Last gear and output shaft of a servo, 200,000 a year. Stall torque is 1.99 N m, with 100 N sideways at the top.

Heights from the lower bearing's top face:
- Bearings: 4 x 9 x 2.5 mm from -2.5 to 0, and 6 x 12 x 3 mm from 11.4 to 14.4. The shaft must slip into both.
- Driver: 13 teeth, module 0.4, 20 degrees, shift +0.3, hardened, 11.0 mm away, from 4.0 to 8.7 mm; ratio 42 to 13.
- One wheel passes 2.84 mm from the axis below 1.5 mm, another 3.59 mm away between 8.7 and 10.9 mm.
- Horn: 25-tooth spline, 5.9 mm across, from 15.4 to 19.4 mm, held by an M3 screw.
- Angle sensor: a blade 1.5 mm thick from -3.2 to -1.2 mm, to be driven without play.
- End stop: a 2 mm steel pin, 5.7 mm off the axis, on the driver's side at mid-travel, hanging below the wheel.

Greased; some dust.

The teeth carry 1,990 / 8.4 = 237 N against a hard pinion, so they must be hard, while the spline and neck should stay tough. 16MnCr5 allows both: only the wheel's teeth are case-hardened. The piece is turned from bar, its spline rolled, its wheel hobbed.

The wheel has 42 teeth, shift -0.3, and a 4.2 mm face. The 5 mm stem below and the 6.6 mm hub above pass the neighbouring wheels by about 0.3 mm. The stem's shoulder rests on the lower inner ring, and the hub stops 0.25 mm under the upper one as end play.

The journals are ground to 3.99 and 5.99 mm, so they slip in. Under the spline a 5.2 mm neck gives it a run-out. With the M3 hole inside, the neck sees 81 MPa of shear at stall.

The slot in the foot is 1.49 mm wide, slightly tight on the blade. The stop pin's hole goes through the wheel, with 1.1 mm left to the tooth roots.

CAD program (FreeCAD, mm):

```python
"""Output gear, upright: z = 0 is its lower end, 2.9 mm below the lower bearing's top face, and the driver lies toward -y.

HEIGHT and the names that end in _Z count from the servo's floor."""

import math
import FreeCAD as App
import Part
from FreeCAD import Vector

HEIGHT = 44.2
LEAD_IN = 0.3  # length of the lead-in at the end of each journal
GEAR_CHAMFER = 0.1


class Teeth:
    def __init__(self, module, count, shift, face, thinning, chamfer=GEAR_CHAMFER):
        self.module, self.count, self.shift = module, count, shift
        self.face, self.thinning, self.chamfer = face, thinning, chamfer


PRESSURE_ANGLE, SHIFT = 20, 0.3
FAST, SLOW = 0.03, 0.015  # off each tooth of the fast and the slow meshes; with the play on the pins the output has 1 degree of backlash
WHEEL_1 = Teeth(0.3, 53, -SHIFT, 1.2, FAST)
PINION_1 = Teeth(0.3, 12, SHIFT, 2.5, FAST, 0.4)  # its long chamfer helps it clear the output wheel's teeth
WHEEL_3 = Teeth(0.3, 48, -SHIFT, 2.2, SLOW)
PINION_3 = Teeth(0.4, 13, SHIFT, 4.7, SLOW)
OUTPUT_WHEEL = Teeth(0.4, 42, -SHIFT, 4.2, SLOW)
END_PLAY, FACE_GAP = 0.25, 0.5  # above each stack, and between wheels that pass each other
PROUD = 0.1  # a thrust face, above what surrounds it
STUB_PRESS = 0.015  # the stub's teeth carry the torque, so the press is light and leaves the pinion's bore free on its pin


class Stub:
    def __init__(self, d, pilot_d, length, tip_press=STUB_PRESS, flank_press=STUB_PRESS):
        self.d, self.pilot_d, self.length = d, pilot_d, length
        self.tip_press, self.flank_press = tip_press, flank_press


STUB_1 = Stub(3.7, 3.3, WHEEL_1.face + PROUD)


def tip_d(teeth):
    return teeth.module * (teeth.count + 2 + 2 * teeth.shift)


def root_d(teeth):
    return teeth.module * (teeth.count - 2.5 + 2 * teeth.shift)


DECK_Z = 24.8
PINION_1_Z = DECK_Z + 2 * PROUD
OUTPUT_Z = PINION_3_Z = PINION_1_Z + STUB_1.length + PINION_1.face
WHEEL_3_Z = PINION_3_Z + PINION_3.face
UPPER_BEARING_Z = WHEEL_3_Z + WHEEL_3.face + FACE_GAP


class Bearing:
    def __init__(self, number, bore, d, width, ring_t):
        self.number, self.bore, self.d, self.width, self.ring_t = number, bore, d, width, ring_t


UPPER_BEARING = Bearing("MR126", 6, 12, 3, 0.8)  # open, in the top case: 280 N at worst, static rating 295 N
LOWER_BEARING = Bearing("684", 4, 9, 2.5, 0.6)  # the open, narrow kind, sunk in the deck: 170 N at worst, static rating 225 N
LOWER_BEARING_Z = DECK_Z - LOWER_BEARING.width
JOURNAL_PLAY = 0.01
STOP_PIN_D = 2
STOP_PIN_RADIUS = 5.7
SPLINE_TEETH, SPLINE_D, SPLINE_ROOT_D, SPLINE_L = 25, 5.9, 5.3, 4
SPLINE_TIP_LAND, SPLINE_ROOT_LAND, SPLINE_CHAMFER = 0.15, 0.1, 0.4
HORN_THREAD_D, HORN_THREAD_PITCH, HORN_THREAD_L, HORN_HOLE_L, HORN_MOUTH_D = 3, 0.5, 6, 7, 3.5
NECK_D, NECK_R = 5.2, 0.5  # round run-out of the rolled spline; its steel sees 80 MPa of shear at stall
HUB_D, STEM_D = 6.6, 5  # shoulders for the inner rings, above and below the wheel
FOOT_Z = LOWER_BEARING_Z - 0.4  # the shaft's lower end
SLOT_W, SLOT_DEPTH = 1.49, 2  # across that end; it slides onto the sensor's blade with 20 N and no play
CAP_Z = HEIGHT - SPLINE_L


def polar(radius, angle):
    return radius * math.cos(angle), radius * math.sin(angle)


def half_tooth(teeth, radius):
    """Half the angle that an involute tooth takes at that radius."""
    alpha, pitch_r = math.radians(PRESSURE_ANGLE), teeth.module * teeth.count / 2
    thickness = teeth.module * (math.pi / 2 + 2 * teeth.shift * math.tan(alpha)) - teeth.thinning
    roll = math.acos(min(pitch_r * math.cos(alpha) / radius, 1))
    return thickness / 2 / pitch_r + (math.tan(alpha) - alpha) - (math.tan(roll) - roll)


def tooth_gaps(teeth):
    """The gaps that the hob cuts; a tooth stands on +x."""
    root, tip = root_d(teeth) / 2, tip_d(teeth) / 2 + 0.02
    base = teeth.module * teeth.count / 2 * math.cos(math.radians(PRESSURE_ANGLE))
    start, pitch = max(root, base), 2 * math.pi / teeth.count
    radii = (start, (start + tip) / 2, tip)
    left = [Vector(*polar(r, half_tooth(teeth, r)), 0) for r in (root, *radii)]
    right = [Vector(*polar(r, pitch - half_tooth(teeth, r)), 0) for r in (root, *radii)]
    bottom = Vector(*polar(root, pitch / 2), 0)
    outside = Vector(*polar(tip + teeth.module, pitch / 2), 0)
    edges = [
        Part.Arc(left[1], left[2], left[3]).toShape(),
        Part.makeLine(left[3], outside),
        Part.makeLine(outside, right[3]),
        Part.Arc(right[3], right[2], right[1]).toShape(),
    ]
    if start > root:
        edges.append(Part.makeLine(right[1], right[0]))
    edges.append(Part.Arc(right[0], bottom, left[0]).toShape())
    if start > root:
        edges.append(Part.makeLine(left[0], left[1]))
    gap = Part.Face(Part.Wire(edges))
    return [gap.rotated(Vector(0, 0, 0), Vector(0, 0, 1), math.degrees(k * pitch)) for k in range(teeth.count)]


def spline_groove(past=0.2):
    """One straight-flanked groove of the spline, on +x, carried past the tips by that share of its flanks."""
    tip_r, root_r = SPLINE_D / 2, SPLINE_ROOT_D / 2
    root = Vector(root_r, SPLINE_ROOT_LAND / 2, 0)
    tip = Vector(*polar(tip_r, math.pi / SPLINE_TEETH - SPLINE_TIP_LAND / 2 / tip_r), 0)
    end = tip + (tip - root) * past
    return [(end.x, end.y), (root.x, root.y), (root.x, -root.y), (end.x, -end.y)]


def section(points, y=0):
    """Half a round piece's section, as (radius, z), beside the upright axis at y."""
    corners = [Vector(r, y, z) for r, z in points]
    return Part.Face(Part.makePolygon(corners + corners[:1]))


def disc_blank(teeth):
    """Section of a plain wheel's rim."""
    c, tip_r = GEAR_CHAMFER, tip_d(teeth) / 2
    return [(tip_r - c, 0), (tip_r, c), (tip_r, teeth.face - c), (tip_r - c, teeth.face)]


OUTPUT_L, STEM_START, RIM_START, SPLINE_START = (z - FOOT_Z for z in (HEIGHT, DECK_Z, OUTPUT_Z, CAP_Z))
RIM_END, HUB_TOP, NECK_START = RIM_START + OUTPUT_WHEEL.face, UPPER_BEARING_Z - END_PLAY - FOOT_Z, SPLINE_START - 2 * NECK_R
LOWER_JOURNAL_D, UPPER_JOURNAL_D = (bearing.bore - JOURNAL_PLAY for bearing in (LOWER_BEARING, UPPER_BEARING))


def output_blank(stock=0):
    """Section of the output gear's outside, without the neck; stock lies on the diameter of both journals."""
    lower_r, upper_r, spline_r = (LOWER_JOURNAL_D + stock) / 2, (UPPER_JOURNAL_D + stock) / 2, SPLINE_D / 2
    return [(LOWER_JOURNAL_D / 2 - LEAD_IN, 0), (lower_r, LEAD_IN + stock / 2), (lower_r, STEM_START), (STEM_D / 2, STEM_START), (STEM_D / 2, RIM_START),
            *[(r, RIM_START + z) for r, z in disc_blank(OUTPUT_WHEEL)], (HUB_D / 2, RIM_END), (HUB_D / 2, HUB_TOP), (upper_r, HUB_TOP),
            (upper_r, NECK_START - LEAD_IN), (spline_r, NECK_START), (spline_r, OUTPUT_L - SPLINE_CHAMFER), (spline_r - SPLINE_CHAMFER, OUTPUT_L)]


def horn_hole():
    """Section of the horn screw's hole, from its mouth down to the axis."""
    thread_r, drill_r, mouth_r = HORN_THREAD_D / 2, (HORN_THREAD_D - HORN_THREAD_PITCH) / 2, HORN_MOUTH_D / 2
    return [(mouth_r, OUTPUT_L), (thread_r, OUTPUT_L - (mouth_r - thread_r)), (thread_r, OUTPUT_L - HORN_THREAD_L),
            (drill_r, OUTPUT_L - HORN_THREAD_L), (drill_r, OUTPUT_L - HORN_HOLE_L), (0, OUTPUT_L - HORN_HOLE_L)]


gear = section([(0, 0), *output_blank(), *horn_hole()]).revolve(Vector(0, 0, 0), Vector(0, 0, 1), 360)
gear = gear.cut(Part.makeTorus(NECK_D / 2 + NECK_R, NECK_R, Vector(0, 0, NECK_START + NECK_R)))

gaps = [gap.translated(Vector(0, 0, RIM_START)).extrude(Vector(0, 0, OUTPUT_WHEEL.face)) for gap in tooth_gaps(OUTPUT_WHEEL)]
gear = gear.cut(gaps)

corners = [Vector(x, y, NECK_START + NECK_R) for x, y in spline_groove()]
groove = Part.Face(Part.makePolygon(corners + corners[:1])).extrude(Vector(0, 0, SPLINE_L + NECK_R))
gear = gear.cut([groove.rotated(Vector(0, 0, 0), Vector(0, 0, 1), k * 360 / SPLINE_TEETH) for k in range(SPLINE_TEETH)])

gear = gear.cut(Part.makeBox(STEM_D, SLOT_W, SLOT_DEPTH, Vector(-STEM_D / 2, -SLOT_W / 2, 0)))
gear = gear.cut(Part.makeCylinder(STOP_PIN_D / 2, OUTPUT_WHEEL.face, Vector(0, -STOP_PIN_RADIUS, RIM_START)))

result = gear
Part.show(result)
```
